- Drives the mirror lid of a car sun visor to open or shut; one works on each of the lid's two cams.
- Needed: 200,000 a year.
- Datum: seat z = 0, the underside of the frame's deck; y runs toward the lid's hinge.
- Three 2 mm studs at (0, −12), (−4, 3) and (4, 3). Posts 4.6 mm across clamp the part there.
- The deck is open above the part from y = 7, over a width of 17 mm.
- Hinge axis at y = 33.3, z = 7. The cam's nose, 1 mm radius and 10 mm wide, is centred 7 mm from the axis. Shut, it lies 54° beyond the lowest point, away from the studs; it then swings 107° back through that point.
- The lid's rear edge sweeps down to z = 2.7 beyond the axis and must stay clear.
- Each part must hold the lid with at least 15 N mm at both ends. Passing the middle may take 105 N mm.
- −30 to +80 °C.

A cam that passes its lowest point needs a spring that gives way and pushes on both sides of it. A single leaf does this without a joint. It is 0.5 × 16 mm spring steel, stamped, hardened to 48 HRC and blackened.

The flat end has three 2.2 mm holes for the studs; two abreast keep it from turning. From y = 8 the free leaf rises to a low crest, 3.6 mm above the seat at y = 32, and then falls by 1° to its tip at y = 40. The cam's nose keeps the crest under the sweep of the lid's rear edge, so only the cam touches the leaf.

The nose reaches down to z = −1 and pushes the leaf down by about 4.6 mm. I expect 3.6 N shut, 19 N on the crest and 8.1 N open, to be measured. On the crest, the leaf sees 19 × 26.7 / 0.667 = 760 MPa at the edge of the clamp, which the hardened strip bears. Shut, 3.6 N at 5.9 mm gives 21 N mm; open, 8.1 N at 5.9 mm gives 48. The way back from open is the heaviest: 15 N at 4.5 mm, or 68 N mm before friction, within the 105.

The bend at y = 8 is 3° steeper than in a leaf that only just touches the nose of the shut lid. Such a leaf would hold the shut lid with 0 N mm instead of 15. The open lid would press it down by only 0.16 mm: 1.1 N at 5.9 mm gives 6.5 N mm, which misses the 15 too. The 3° lift the free leaf by 1.62 mm under the shut nose. Reckoned from the two studs abreast, 3 × 206,000 × 0.167 × 1.62 / 35.9³ = 3.6 N press it back. With the lid open, the nose presses the leaf down by 1.2 mm and keeps the crest at about 2.1 mm, clear of the rear edge.

A steeper bend would hold harder, but the mirror's back lies over the leaf at z = 2.8, up to y = 25. The free leaf reaches 2.6 mm there; with 5° it would reach 3.2 mm and push against the glass until the lid is on. The bend may be half a degree off: at 2.5° the shut lid still gets 18 N mm, and at 3.5° the leaf still clears the glass.

The model, in OpenSCAD:

```openscad
// Lid spring. A leaf with a low crest, which the cam keeps below the sweep of the lid's rear edge; it drives one of the lid's cams to either end

$fn = 96;
eps = 0.01;

FRAME_H = 87;
RIM_W = 5;
RIM_TOP = 14.5;
DECK_Z = [3.5, 5.5];
HINGE_GAP = 1.2;
LID_H = 4;
LID_Y = FRAME_H / 2 - RIM_W - HINGE_GAP - LID_H;  // hinge axis
LID_Z = RIM_TOP - LID_H;
CAM_ARM = 7;
CAM_ANGLE = 54;
NOSE_R = 1;
NOSE = [LID_Y + CAM_ARM * sin(CAM_ANGLE), LID_Z - CAM_ARM * cos(CAM_ANGLE)];
STUD_HOLE = 2.2;
LEAF_W = 16;
LEAF_T = 0.5;
LEAF_STUDS = [[0, -12], [-4, 3], [4, 3]];
LEAF_Y = [-16, 8, 32, 40];  // y: end, bend, crest, tip
LEAF_FALL = 4;  // the slope from crest to tip, before the over-bend
CREST_Z = NOSE[1] - NOSE_R / cos(LEAF_FALL) + (NOSE[0] - LEAF_Y[2]) * tan(LEAF_FALL) - DECK_Z[0];
LEAF = [  // just touches the nose of the shut lid
    [LEAF_Y[0], 0],
    [LEAF_Y[1], 0],
    [LEAF_Y[2], CREST_Z],
    [LEAF_Y[3], CREST_Z - (LEAF_Y[3] - LEAF_Y[2]) * tan(LEAF_FALL)]
];
OVERBEND = 3;  // degrees at the bend: preloads the leaf at both ends; the free leaf still clears the mirror's back
FREE_LEAF = [for (p = LEAF) [p[0], p[1] + max(0, p[0] - LEAF_Y[1]) * tan(OVERBEND)]];
CORNER_R = 1;
BEND_STEPS = 12;

function slope(p, q) = atan2(q[1] - p[1], q[0] - p[0]);
function along(a) = [cos(a), sin(a)];
function right(a) = [sin(a), -cos(a)];

// The arc that rounds corner p between slopes a and b, shifted to the right by depth
function bend(p, a, b, radius, depth) =
    let (
        turn = sign(b - a),
        trim = radius * tan(abs(b - a) / 2),
        centre = p - trim * along(a) - turn * radius * right(a)
    )
    [for (i = [0 : BEND_STEPS])
        centre + (turn * radius + depth) * right(a + (b - a) * i / BEND_STEPS)];

// The line through points with its corners rounded, shifted to the right by depth
function bent_line(points, radius, depth) =
    let (
        n = len(points),
        slopes = [for (i = [0 : n - 2]) slope(points[i], points[i + 1])]
    )
    [
        points[0] + depth * right(slopes[0]),
        for (i = [1 : n - 2]) each bend(points[i], slopes[i - 1], slopes[i], radius, depth),
        points[n - 1] + depth * right(slopes[n - 2])
    ];

// A strip along x, whose face follows points (y, z); the metal lies to the right of them.
module bent(points, radius, thickness, width) {
    face = bent_line(points, radius, 0);
    under = bent_line(points, radius, thickness);
    rotate([90, 0, 90])
        linear_extrude(width, center = true)
            polygon([
                each face,
                for (i = [len(under) - 1 : -1 : 0]) under[i]
            ]);
}

// Cutter for both corners of an end that faces +y, with the strip's face at z = 0
module cut_corners(width, thickness, r) {
    for (side = [0, 1])
        mirror([side, 0, 0])
            translate([width / 2 - r, -r, -thickness - eps])
                linear_extrude(thickness + 2 * eps)
                    difference() {
                        square(r + eps);
                        circle(r);
                    }
}

module leaf() {
    end = FREE_LEAF[0];
    crest = FREE_LEAF[2];
    tip = FREE_LEAF[3];

    difference() {
        bent(FREE_LEAF, 5 * LEAF_T, LEAF_T, LEAF_W);

        translate([0, end[0], end[1]])
            rotate([0, 0, 180])
                cut_corners(LEAF_W, LEAF_T, CORNER_R);
        translate([0, tip[0], tip[1]])
            rotate([slope(crest, tip), 0, 0])
                cut_corners(LEAF_W, LEAF_T, CORNER_R);

        for (p = LEAF_STUDS)
            translate([p[0], p[1], -LEAF_T - eps])
                cylinder(d = STUD_HOLE, h = LEAF_T + 2 * eps);
    }
}

leaf();
```
